- Carries a linear actuator and a camera bracket on a fire nozzle's barrel.
- Datum: the jet's axis. x is up, y across.
- Barrel: a 102 mm round part ends at a shoulder 128 across, which faces rearward and has twelve M5 threads on a 117 mm circle. The barrel screws up tight at any angle, yet the actuator must hang straight down.
- Actuator: axis at x = -90, rod 14 mm, face 60 across, M5 threads at y = ±19. It sits behind and pushes forward with up to 500 N.
- Camera bracket: two M5 screws at (104, -79) and (128, -79).
- Room: 9 mm behind the shoulder, where a locking screw begins.
- Water, heat and shaking.
- 100 a year.

The unknown angle of the barrel is the real problem. Twelve threads are 30° apart, so four arc slots, each 30° long between its end centres, always find a thread while the plate is turned plumb.

All the features lie in one plane, so it is cut from 6.35 mm 6061 plate, which fits the 9 mm of room, then drilled, tapped and anodised. A 102.4 hole centres it on the barrel. A lobe below takes the actuator, with a 16 mm hole for the rod. An arm to one side has two M5 threads for the camera bracket.

The actuator pulls the plate off the shoulder, so the lower screws carry it: 500 N × 49 mm = 24.5 N m. The section there, less centre hole and slots, is about 34 mm wide: 34 × 6.35² / 6 = 228 mm³ and 107 MPa, well under 6061-T6's yield of about 275.

CAD program (CadQuery, mm):

```python
"""Actuator plate."""

import math
import cadquery as cq


def polar(radius, angle, about=(0, 0)):
    return about[0] + radius * math.cos(math.radians(angle)), about[1] + radius * math.sin(math.radians(angle))


PLATE_6 = 6.35
CLEAR = {3: 3.4, 4: 4.5, 5: 5.5, 6: 6.6, 8: 9, 10: 11, 12: 13.5}  # ISO 273 medium
BARREL_NUT = 102
BARREL_SCREWS = 117
BARREL_HOLES = 12  # the barrel goes tight at any angle; slots one pitch long let the actuator's plate be turned until it hangs plumb
SLEEVE_D = 134
ACTUATOR, ACTUATOR_DROP, ACTUATOR_SCREWS, ACTUATOR_ROD = (54, 140), 90, 38, 14
EYE_SCREWS = [(104, -79), (128, -79)]


def tangents(circles):
    """For circles (x, y, radius) in anticlockwise order: the angle at which a band leaves each for the next."""
    return [math.degrees(math.atan2(b[1] - a[1], b[0] - a[0]) - math.acos((a[2] - b[2]) / math.dist(a[:2], b[:2]))) for a, b in zip(circles, [*circles[1:], circles[0]])]


def wrap(circles):
    """The outline of a band stretched round the circles."""
    angles = tangents(circles)
    outline = cq.Workplane("XY").moveTo(*polar(circles[0][2], angles[-1], circles[0]))
    for i, (a, before, after) in enumerate(zip(circles, [angles[-1], *angles], angles)):
        middle = before + (after - before) % 360 / 2
        if i:
            outline = outline.lineTo(*polar(a[2], before, a))
        outline = outline.threePointArc(polar(a[2], middle, a), polar(a[2], after, a))
    return outline.close()


ACTUATOR_AT = (-ACTUATOR_DROP, 0)
ACTUATOR_HOLES = [(-ACTUATOR_DROP, y * ACTUATOR_SCREWS / 2) for y in (-1, 1)]


def clocking_slot():
    radius, end = BARREL_SCREWS / 2, CLEAR[5] / 2
    first, last = 45 - 180 / BARREL_HOLES, 45 + 180 / BARREL_HOLES
    return (
        cq.Workplane("XY")
        .moveTo(*polar(radius + end, first))
        .threePointArc(polar(radius + end, 45), polar(radius + end, last))
        .threePointArc(polar(end, last + 90, polar(radius, last)), polar(radius - end, last))
        .threePointArc(polar(radius - end, 45), polar(radius - end, first))
        .threePointArc(polar(end, first - 90, polar(radius, first)), polar(radius + end, first))
        .close()
        .extrude(PLATE_6)
    )


plate = (
    wrap([(0, 0, SLEEVE_D / 2), (*ACTUATOR_AT, ACTUATOR[0] / 2 + 4)])
    .extrude(PLATE_6)
    .union(wrap([(20, -58, 22), (*EYE_SCREWS[0], 16), (*EYE_SCREWS[1], 14)]).extrude(PLATE_6))
)
for angle in (0, 90, 180, 270):
    plate = plate.cut(clocking_slot().rotate((0, 0, 0), (0, 0, 1), angle))

result = (
    plate.faces(">Z")
    .workplane(origin=(0, 0, 0))
    .pushPoints([(0, 0)])
    .hole(BARREL_NUT + 0.4)
    .pushPoints([ACTUATOR_AT])
    .hole(ACTUATOR_ROD + 2)
    .pushPoints(ACTUATOR_HOLES)
    .hole(CLEAR[5])
    .pushPoints(EYE_SCREWS)
    .hole(5)
)
```
